Locates two sealed lead batteries on the floor of a mobile robot. One is needed a year.

- Batteries: each 151 x 98 x 95 mm and 3.6 kg, end to end across the robot. They stand on thin foam pads and lift straight up for exchange. A lifting tape, 20 x 0.8 mm, runs under the middle of each and up its front and rear faces.
- Floor: flat sheet steel. Two M6 bolts come up through it, 170 mm either side of the middle on the batteries' centre line. They also hold the feet of a hold-down that lie on this part.
- Room: 377 mm across between two posts, and 55 mm ahead of the centre line.
- Load: when a track hits a kerb, both batteries together push fore or aft with 500 N.
- Damp, with possible traces of battery acid.

The batteries must not slide, yet must come out upward, so the tray is a shallow channel: a floor with a lip in front and one behind. It is 1.2 mm 5052-H32 aluminium, laser cut with two bends. It does not rust where paint gets scratched by the batteries.

Between the lips are 100.4 mm, which leaves each 98 mm battery 1.2 mm on both sides: 0.8 for its lifting tape and 0.4 of play. The lips stand 20 mm high. If the full 500 N pressed on the very edge of one lip, it would bend it by 9.4 N m over the batteries' 302 mm, or about 130 MPa. The sheet yields at 160 or more. The push starts on the two tapes, though, and a battery meets the lip beside its tape only when the edge has given way by 0.8 mm there. The edge springs back from about 0.4 mm, so a hard knock can leave a dent of less than 1 mm at each tape. The lip still holds the batteries.

The ends stay open, because the hold-down closes them. The floor runs out to 364 mm, which gives the hold-down's feet a seat round the two 6.6 mm bolt holes and still passes between the posts.

The part in FreeCAD (millimetres):

```python
"""Battery tray."""

import FreeCAD as App
import Part
from FreeCAD import Vector

CLEAR = {3: 3.4, 4: 4.5, 6: 6.6, 8: 9, 10: 11, 14: 15.5, 16: 17}  # clearance holes by thread
SKIN_T = 1.2
BEND_R = 1.5
BATTERY = (151, 98, 95)
TRAY_HALF = 182
TRAY_LIP = 20
STRAP_BOLT = 170
BATTERY_PLAY = (2, 1.2)


def trough(half_length, half_width, bottom, top, radius):
    """A block along X with its two long bottom edges rounded."""
    block = Part.makeBox(2 * half_length, 2 * half_width, top - bottom,
                         Vector(-half_length, -half_width, bottom))
    edges = [e for e in block.Edges
             if e.BoundBox.XLength > half_length and e.CenterOfMass.z < bottom + 0.01]
    return block.makeFillet(radius, edges)


half = BATTERY[1] / 2 + BATTERY_PLAY[1] + SKIN_T
tray = trough(TRAY_HALF, half, 0, TRAY_LIP, BEND_R + SKIN_T)
# the inside runs past the open ends and the top
tray = tray.cut(trough(TRAY_HALF + 1, half - SKIN_T, SKIN_T, TRAY_LIP + 1, BEND_R))
for x in (-STRAP_BOLT, STRAP_BOLT):
    tray = tray.cut(Part.makeCylinder(CLEAR[6] / 2, SKIN_T + 2, Vector(x, 0, -1)))

result = tray.removeSplitter()
Part.show(result)
```
